Four legs of a toy swing from one sliding bar, and this part moves the bar. It is a gear and a crank on one axis, at 148 rpm. All x values are from the toy's centreplane.

- Bearings: a 3.2 mm bore in the wall from x 29.1 to 31.2, and a 9.2 mm bore in the wall from x 42.3 to 44.5. Both split open, so the part is laid in.
- Drive: 14-tooth pinion, module 0.5, 20°, shift +0.2, centre distance 10.5 mm, teeth from x 39.2 to 41.8. Ratio 2:1.
- On the pinion's axle, a gear 15.6 mm across occupies x 36.4 to 39.2.
- Bar: a 4.2 mm slot from x 45.3 to 48.8, to be moved 2.1 mm each way.

Worst load is 75 N from the bar, when a leg is struck. Drive torque reaches 54 mN m. Greased. Quantity: 200,000 a year.

One acetal moulding replaces a gear, a shaft and a pressed pin, and runs in plain bores. The gear has 28 teeth, 2 mm wide, shifted −0.2.

The neighbouring gear's teeth come within 10.5 − 7.8 = 2.7 mm of this axis. The long hub is therefore only about 4 mm thick there, ending in a 3 mm stub in the inner wall. The outer journal is 9 mm: the 4 mm pin at 2.1 mm throw, with its 0.3 mm root fillet, reaches 4.4 mm from the axis and still stands wholly on the journal's end.

The bar's 75 N acts about 2.2 mm from the pin's root. Pin and journal are cored out to avoid thick sections, and the hollow pin still sees only about 25 MPa.

The hub's shoulder and a 10.6 mm collar each stop 0.2 mm short of a wall, which sets the end play. The mould feeds through the stub's end, where a scar touches nothing.

The part in CadQuery (millimetres):

```python
"""Crank gear. Its axis is z, which points outward; z = 0 is the gear's inner face, 39.6 from the toy's centreplane."""

import math
import cadquery as cq

DRAFT = 1
POST_DRAFT = 0.6
PLAY = 0.2
CRANK_PIN = 4
THROW = 2.1
YOKE_X = (45.3, 48.8)
MODULE, BACKLASH, PRESSURE_ANGLE = 0.5, 0.1, 20
STAGES = {"motor": (9, 27, 0.4), "first": (10, 30, 0.4), "second": (10, 30, 0.4), "axle": (14, 28, 0.2)}  # pinion, wheel, profile shift
CRANK_X = (39.6, 41.6)
GEAR_BAY = (31.2, 38.6, 42.3)  # its inner wall, and its outer wall at the motor and at the axle
JOURNAL_D = 9
STUB_D = 3
STUB_X = 29.6
CASE_X = 44.5


def lean(height, draft=DRAFT):
    return abs(height) * math.tan(math.radians(draft))


def post(x, y, d, tip, root, draft=DRAFT):
    """An upright round post that is d across at its tip and widens towards its root."""
    return cq.Solid.makeCone(d / 2, d / 2 + lean(root - tip, draft), abs(root - tip), cq.Vector(x, y, tip), cq.Vector(0, 0, root - tip))


def gear_outline(teeth, shift, first_tooth):
    """Involute teeth; the first stands at that angle."""
    pressure, pitch = math.radians(PRESSURE_ANGLE), MODULE * teeth / 2
    base, root, tip = pitch * math.cos(pressure), pitch + MODULE * (shift - 1.25), pitch + MODULE * (min(shift, 0.3) + 1)
    involute = lambda a: math.tan(a) - a
    half = lambda r: (MODULE * (math.pi / 2 + 2 * shift * math.tan(pressure)) - BACKLASH / 2) / (2 * pitch) + involute(pressure) - involute(math.acos(min(base / r, 1)))
    polar = lambda r, a: (r * math.cos(a), r * math.sin(a))
    radii, step = (base, (base + tip) / 2, tip), 2 * math.pi / teeth
    outline = cq.Workplane("XY").moveTo(*polar(root, math.radians(first_tooth) - half(base)))
    for k in range(teeth):
        a = math.radians(first_tooth) + k * step
        rise, fall = [polar(r, a - half(r)) for r in radii], [polar(r, a + half(r)) for r in radii[::-1]]
        outline = (
            outline.lineTo(*rise[0])
            .threePointArc(rise[1], rise[2])
            .lineTo(*fall[0])
            .threePointArc(fall[1], fall[2])
            .lineTo(*polar(root, a + half(base)))
            .threePointArc(polar(root, a + step / 2), polar(root, a + step - half(base)))
        )
    return outline.close()


def gear_wheel(stage):
    _, teeth, shift = STAGES[stage]
    return gear_outline(teeth, -shift, 180 / teeth)


stub, hub, collar, face, end = (x - CRANK_X[0] for x in (STUB_X, GEAR_BAY[0] + PLAY, GEAR_BAY[2] - PLAY, CASE_X + 2 * PLAY, YOKE_X[1] + 0.1))
hub_r, collar_r = (STUB_D + 0.9) / 2, (JOURNAL_D + 1.6) / 2

shaft = (
    cq.Workplane("XZ")
    .polyline([
        (0, stub), (STUB_D / 2, stub), (STUB_D / 2, hub),
        (hub_r, hub), (hub_r + lean(hub, POST_DRAFT), 0),
        (collar_r, 0), (collar_r, collar),
        (JOURNAL_D / 2, collar), (JOURNAL_D / 2, face), (0, face),
    ])
    .close()
    .revolve(360, (0, 0), (0, 1))
)

gear = (
    gear_wheel("axle")
    .extrude(CRANK_X[1] - CRANK_X[0])
    .union(shaft)
    .union(post(0, THROW, CRANK_PIN - lean(end - face, POST_DRAFT), end, face, POST_DRAFT))
)
gear = gear.faces("<Z or >Z").edges().chamfer(0.3)
gear = gear.edges(cq.selectors.NearestToPointSelector((0, THROW, face))).fillet(0.3)

# journal and pin are cored out
core = cq.Workplane("XY", origin=(0, -1.8, face)).slot2D(5, 2.6).extrude(1.2 - face, taper=DRAFT)
result = gear.cut(core).cut(post(0, THROW, 1.4, 1.2, end, POST_DRAFT))
```
